The lid of an electrophoresis tank keeps fingers out at 500 V and carries both leads, so that lifting it cuts the current. Sizes are from the tank's centre, z from the bench.

- Rest on a rim 111 x 150 mm, top at z 54.
- Two plugs stand at x ±34, y 0, with tops at z 137.
- Hold a soft lead boot over each: 8 mm body, a 7.2 mm neck at z 132 to 134, and an 11 mm foot with its top at z 121. Boots go in from below and must resist about 5 N each way.
- Clear a handle, 27 x 5 mm, that rises to z 121.
- Two clamps pass out through each side at |y| 10 to 31, z 55 to 110. Each is two leaves with 14 mm between them, crossed by a stop up to z 88.5.
- Between the clamps on each side stands the core's release tab, 15 mm wide, at |x| 56.5 to 59.5. At z 81 to 84 it turns inward through the lid's side, then rises inside the lid to z 111, at |x| 48.5 to 51. An 8 mm hose port passes out beside its lower end, at z 56.
- The gels must be visible. Lifted by hand.
- 3,000 a year.

Clear polycarbonate, moulded with 2 mm walls, shows the gels and is tough enough for daily handling.

A sloping hood rises from a skirt that laps 4 mm over the rim with 0.3 mm of play. That locates the lid and, outside the side openings, closes the joint to fingers.

Two collars, 16 mm across, rise to z 134 and serve as grips. A boot is drawn up until its neck snaps into the 7.2 mm hole in the collar's top. Six ribs inside keep it upright, and their lower ends bear on its foot, so the plug can't push it out upward.

The sides are open for the clamps up to z 112.5. Three guard fingers hang down into each opening to z 90.5: one, 14 mm wide, between the clamps and one between the leaves of each clamp, just above its stop. The middle one hangs in front of the release tab's upper end and stops 6.5 mm above its bend. The tab and the hose port keep fingers out of the gap below. The openings have sloping edges, so the mould's two halves can close on each other there without slides.

A slot of 30 × 7 mm clears the handle.

The part in FreeCAD (millimetres):

```python
"""Lid."""

import math
import FreeCAD as App
import Part
from FreeCAD import Vector

DRAFT = 1
WALL = 2
TUB_X = 51
TUB_Y = 70.5
TUB_Z = 54
TUB_R = 5
RIM_W = 4.5
HANDLE_L = 27
HANDLE_T = 5
POLE_X = 34
CLAMP_Y = 20.5
LID_X, LID_Y, LID_Z, LID_TOP_X, LID_TOP_Y = 55.5, 70.5, 118, 54.3, 33.5
SKIRT_Z, LID_PLAY = 50, 0.3
OPENING_Y, SLOT_Z, FINGER_Z, FINGERS = 33.5, 112.5, 90.5, ((0, 14), (CLAMP_Y, 5.5), (-CLAMP_Y, 5.5))
COLLAR_D, COLLAR_Z, PANEL_W, PANEL_DEPTH = 16, 134, 12.5, 0.5
COLLAR_RIBS, COLLAR_RIB = 6, (2.6, 1.4)
BOOT_Z = 119
BOOT_D = 8
BOOT_NECK = 7.2
BOOT_FOOT_H = 2
RIM_X, RIM_Y = TUB_X + RIM_W, TUB_Y + RIM_W


def frustum(x, y, z):
    """A block around the z axis with the half sizes x[0], y[0] at z[0] and x[1], y[1] at z[1]."""
    wedge = Part.makeWedge(-x[0], z[0], -y[0], -y[1], -x[1], x[0], z[1], y[0], y[1], x[1])
    return wedge.rotated(Vector(0, 0, 0), Vector(1, 0, 0), 90)


def hump(x, y, z, corner, edge):
    """A frustum with rounded corners and top edges."""
    block = frustum(x, y, z)
    block = block.makeFillet(corner, [e for e in block.Edges if z[0] + 0.01 < e.CenterOfMass.z < z[1] - 0.01])
    return block.makeFillet(edge, [e for e in block.Edges if e.CenterOfMass.z > z[1] - 0.01])


def lid_hood(inset):
    """The lid's sloping hood with its flange and collars as a solid: its outside at inset 0, the room under it at one wall."""
    i, slope = inset, (LID_Y - LID_TOP_Y) / (LID_Z - TUB_Z - WALL)
    hood = hump(
        (LID_X - i, LID_TOP_X - i),
        (LID_Y + WALL * slope - i * math.hypot(1, slope), LID_TOP_Y + i * slope - i * math.hypot(1, slope)),
        (TUB_Z, LID_Z - i), 4.5 - i, 3.5 - i)

    x, y = RIM_X + LID_PLAY + WALL - i, RIM_Y + LID_PLAY + WALL - i
    top = TUB_Z + WALL - i
    t = (top - SKIRT_Z) * math.tan(math.radians(2))
    hood = hood.fuse(hump((x, x - t), (y, y - t), (SKIRT_Z, top), TUB_R + RIM_W + WALL - i, 2.8 - i))

    r, h = COLLAR_D / 2 - i, COLLAR_Z - LID_Z + WALL - i
    for pole_x in (-POLE_X, POLE_X):
        hood = hood.fuse(Part.makeCone(r, r - h * math.tan(math.radians(DRAFT)), h, Vector(pole_x, 0, LID_Z - WALL)))
    # the collars' top edges, and their feet where they stand on the outside
    rings = [e for e in hood.Edges
             if abs(abs(e.CenterOfMass.x) - POLE_X) < 0.01 and abs(e.CenterOfMass.y) < 0.01
             and e.CenterOfMass.z > LID_Z - WALL + 0.01]
    return hood.makeFillet(1, rings)


lid = lid_hood(0).cut(lid_hood(WALL))

# the sides are open for the clamps; three fingers guard the gaps
points = [(-OPENING_Y - 0.5, SKIRT_Z - 1), (OPENING_Y + 0.5, SKIRT_Z - 1), (OPENING_Y - 1, SLOT_Z)]
for y, w in sorted(FINGERS, reverse=True):
    points += [(y + w / 2 + 1, SLOT_Z), (y + w / 2, FINGER_Z), (y - w / 2, FINGER_Z), (y - w / 2 - 1, SLOT_Z)]
points += [(1 - OPENING_Y, SLOT_Z), points[0]]
reach = LID_X + 10
opening = Part.Face(Part.makePolygon([Vector(-reach, y, z) for y, z in points])).extrude(Vector(2 * reach, 0, 0))
opening = opening.makeFillet(
    1.5, [e for e in opening.Edges if abs(e.CenterOfMass.x) < 1 and e.CenterOfMass.z > SKIRT_Z])
lid = lid.cut(opening)

# sunk panel between the collars
panel = Part.makeBox(2 * POLE_X, PANEL_W, PANEL_DEPTH, Vector(-POLE_X, -PANEL_W / 2, LID_Z - PANEL_DEPTH))
for x in (-POLE_X, POLE_X):
    panel = panel.cut(Part.makeCylinder(COLLAR_D / 2 + 1.5, PANEL_DEPTH + 2, Vector(x, 0, LID_Z - PANEL_DEPTH - 1)))
lid = lid.cut(panel)

# ribs in the collars keep the boots upright, and stand on their feet
rib_z = (BOOT_Z + BOOT_FOOT_H, COLLAR_Z - WALL)
t = (rib_z[1] - rib_z[0]) * math.tan(math.radians(DRAFT))
rib = frustum(
    (COLLAR_RIB[0] / 2 - t, COLLAR_RIB[0] / 2), (COLLAR_RIB[1] / 2 - t, COLLAR_RIB[1] / 2), rib_z)
rib = rib.translated(Vector((BOOT_D + COLLAR_RIB[0]) / 2, 0, 0))
ribs = []
for x in (-POLE_X, POLE_X):
    for k in range(COLLAR_RIBS):
        ribs.append(rib.rotated(Vector(0, 0, 0), Vector(0, 0, 1), k * 360 / COLLAR_RIBS).translated(Vector(x, 0, 0)))
lid = lid.fuse(ribs).removeSplitter()

# holes for the handle and the boots
z, h = LID_Z - WALL, COLLAR_Z - LID_Z + WALL
r = (HANDLE_T + 2) / 2
s = (HANDLE_L + 3) / 2 - r
slot = Part.Wire([
    Part.LineSegment(Vector(-s, -r, z), Vector(s, -r, z)).toShape(),
    Part.Arc(Vector(s, -r, z), Vector(s + r, 0, z), Vector(s, r, z)).toShape(),
    Part.LineSegment(Vector(s, r, z), Vector(-s, r, z)).toShape(),
    Part.Arc(Vector(-s, r, z), Vector(-s - r, 0, z), Vector(-s, -r, z)).toShape(),
])
lid = lid.cut(Part.Face(slot).extrude(Vector(0, 0, h)))
for x in (-POLE_X, POLE_X):
    lid = lid.cut(Part.makeCylinder(BOOT_NECK / 2, h, Vector(x, 0, z)))

result = lid
Part.show(result)
```
